This part stiffens the 1 mm steel ceiling of a popcorn cabinet, from which everything hangs: about 100 N of equipment, plus a 150 N pull on the kettle's handle, taken at mid-span. It lies on top, inside a rim 701 mm apart from side to side; 110 mm to front and rear of the centre line is free, and wires cross 35 mm up. Screws from above pass through it. From the ceiling's middle (x along the span) they are M5 at x −100 and 50, y ±55; M6 at x 183 and 215, y 0; M4 at x −308.5 and −198.5, y ±55, and at (−253.5, 60). Wires in a grommet 24 mm across pass at (−253.5, 0). Keep open 90 × 80 mm at x 13 for motor air, and 54 × 40 at x −141 for air and screws. 1,200 a year.

A flat ceiling sheet would sag, so I add an upturned channel along the span, in 1.5 mm 304 stainless, laser cut and folded. It is spot welded to the ceiling, and the screws listed pass through both.

The channel is 150 mm wide, so the outer screws at y ±55 land on its floor, clear of the bends. It is 696 mm long, which nearly fills the rim, and its walls are 25 mm high, under the wires.

The weakest section is at the motor's air window, where the window and two screw holes leave only 59 mm of floor. Taking the beam as simply supported, 250 N at mid-span gives 250 × 696 / 4 = 43.5 N m. The section modulus there is about 500 mm³, so the walls' top edges see about 87 MPa even without help from the ceiling.

The wire hole is 28 mm, to clear the grommet.

The part in FreeCAD (millimetres):

```python
"""Ceiling beam."""

import FreeCAD as App
import Part
from FreeCAD import Vector

T_BRACKET = 1.5
CLEAR4 = 4.5
CLEAR5 = 5.5
CLEAR6 = 6.6
W = 700
BOX_X = -333
LEG_X = -174
HOUSING_D = 140
BOX_MID = (BOX_X + LEG_X) / 2
BOX_SCREW_PITCH = (110, 110)
GROMMET_D = 20
PANEL_SCREW_Y = 60
HOUSING_BOLTS = [(x, y) for x in (-100, 50) for y in (-55, 55)]
MOTOR_X = 13
MOTOR_WINDOW, ELBOW_WINDOW = (90, 80), (54, 40)
ELBOW_X = -141
STRAP_BOLTS = (183, 215)
SIDES = (-1, 1)
CORNERS = [(sx, sy) for sy in SIDES for sx in SIDES]


def grid(x, y, pitch):
    """Four places round (x, y)."""
    return [(x + sx * pitch[0] / 2, y + sy * pitch[1] / 2) for sx, sy in CORNERS]


def rounded_block(length, width, height, z, radius):
    """A block that stands on z, its two long bottom edges rounded."""
    block = Part.makeBox(length, width, height, Vector(-length / 2, -width / 2, z))
    edges = [
        e
        for e in block.Edges
        if all(abs(v.Z - z) < 1e-6 for v in e.Vertexes)
        and abs(e.tangentAt(e.FirstParameter).x) > 0.9
    ]
    return block.makeFillet(radius, edges)


def bent(length, width, height, t):
    """A U channel along x, bent from a sheet t thick, that has these outside sizes."""
    inside = rounded_block(length + 2, width - 2 * t, height, t, t)
    return rounded_block(length, width, height, 0, 2 * t).cut(inside)


# The holes that ceiling and beam share.
holes = [
    (CLEAR5, HOUSING_BOLTS),
    (CLEAR6, [(x, 0) for x in STRAP_BOLTS]),
    (CLEAR4, [*grid(BOX_MID, 0, BOX_SCREW_PITCH), (BOX_MID, PANEL_SCREW_Y)]),
    (GROMMET_D + 8, [(BOX_MID, 0)]),
]
cutters = [
    Part.makeCylinder(d / 2, T_BRACKET + 2, Vector(x, y, -1))
    for d, places in holes
    for x, y in places
]

# The motor's cooling air rises through one and returns through the other, over the elbow's screws.
for x, size in ((MOTOR_X, MOTOR_WINDOW), (ELBOW_X, ELBOW_WINDOW)):
    cutters.append(Part.makeBox(*size, 10, Vector(x - size[0] / 2, -size[1] / 2, -5)))

beam = bent(W - 4, HOUSING_D + 10, 25, T_BRACKET).cut(cutters)

result = beam
Part.show(result)
```
